A spring carrier in a prosthetic shin pushes two links, one on each side, by way of this pin. Sizes are from the carrier's middle.
- Carrier: a plastic cylinder 16.8 mm in diameter with a 6 mm hole across it; the pin turns in it by a few degrees at each step.
- Links: 1.9 mm thick, with 3.5 mm holes, their inner faces 18.5 mm out on either side. They must stay at that distance and not work loose.
- Frame slot: walls 21.5 mm out.
- Load: up to 200 N from the carrier, half to each link.
- Water can reach it.
- 1,000 a year.

The pin is stepped so that it holds the links without clips. Its middle is 5.95 mm in diameter and 37 mm long, and the shoulders at its ends set the links 18.5 mm out. The 3.53 mm ends press into the 3.5 mm holes. They are as long as the links are thick, so the pin ends flush at 20.4 mm and clears the slot by 1.1 mm.

Bending is mild: each link's 100 N acts about 15 mm outside the middle of its half of the carrier, which gives 1.5 Nm, or 74 MPa at the pin's centre. It is the larger diameter that keeps it so: at the ends' 3.53 mm the same moment would give about 350 MPa, and unhardened 316 yields at about 205 MPa. The plastic sees only 200 N / (6 x 16.8 mm) = 2 MPa.

That load needs no hardening, so 316 stainless does, and it resists water. Both ends are turned in a collet. The middle is ground, because it runs in the carrier with 0.05 mm of clearance.

The part in build123d (millimetres):

```python
"""Cross pin."""

from build123d import *

DRILL_POINT = 0.3  # height of a 118 degree point, in diameters
REAM_STOCK, REAM_RUN_OUT, TAP_RUN_OUT = 0.2, 0.6, 2  # the last in pitches


def both_ends(half):
    """A turned outline that is alike above and below z = 0."""
    return [(r, -z) for r, z in reversed(half)] + half


ROD_X = 18.5
ROD_T = 1.9
CROSS_PIN = both_ends([(2.975, ROD_X), (1.765, ROD_X), (1.765, ROD_X + ROD_T - 0.3), (1.6, ROD_X + ROD_T), (0, ROD_X + ROD_T)])


def half_section(profile, plane):
    with BuildSketch(Plane(plane.origin, plane.x_dir, -plane.y_dir)) as sketch:
        with BuildLine():
            for a, b in zip(profile, profile[1:] + profile[:1]):
                RadiusArc(a[:2], b[:2], b[2]) if len(b) == 3 else Line(a[:2], b)
        make_face()
    return sketch.sketch


def turn(profile, plane=Plane.XY, mode=Mode.ADD):
    """A turned outline, revolved about the plane's normal."""
    revolve(half_section(profile, plane), Axis(plane.origin, plane.z_dir), mode=mode)


def pilot(hole):
    """Diameter and depth of the drill that starts a hole."""
    if hole.kind == "tap":
        return hole.d - hole.pitch + 0.05 * (hole.pitch in (0.75, 1.25)), hole.depth + TAP_RUN_OUT * hole.pitch
    if hole.kind == "ream":
        return round(hole.d - REAM_STOCK, 1), hole.depth + REAM_RUN_OUT
    return hole.d, hole.depth


def drill(*holes):
    for hole in holes:
        d, depth = pilot(hole)
        steps = [(d / 2, hole.depth), (d / 2, depth)] if depth > hole.depth else []
        point = 0 if hole.kind == "flat" else DRILL_POINT * d
        turn([(0, 0), (hole.d / 2, 0), (hole.d / 2, hole.depth), *steps, (0, depth + point)], Plane(hole.at, z_dir=hole.along), Mode.SUBTRACT)


def turned(profile, *holes):
    with BuildPart() as piece:
        turn(profile)
        drill(*holes)
    return piece.part


result = turned(CROSS_PIN)
```
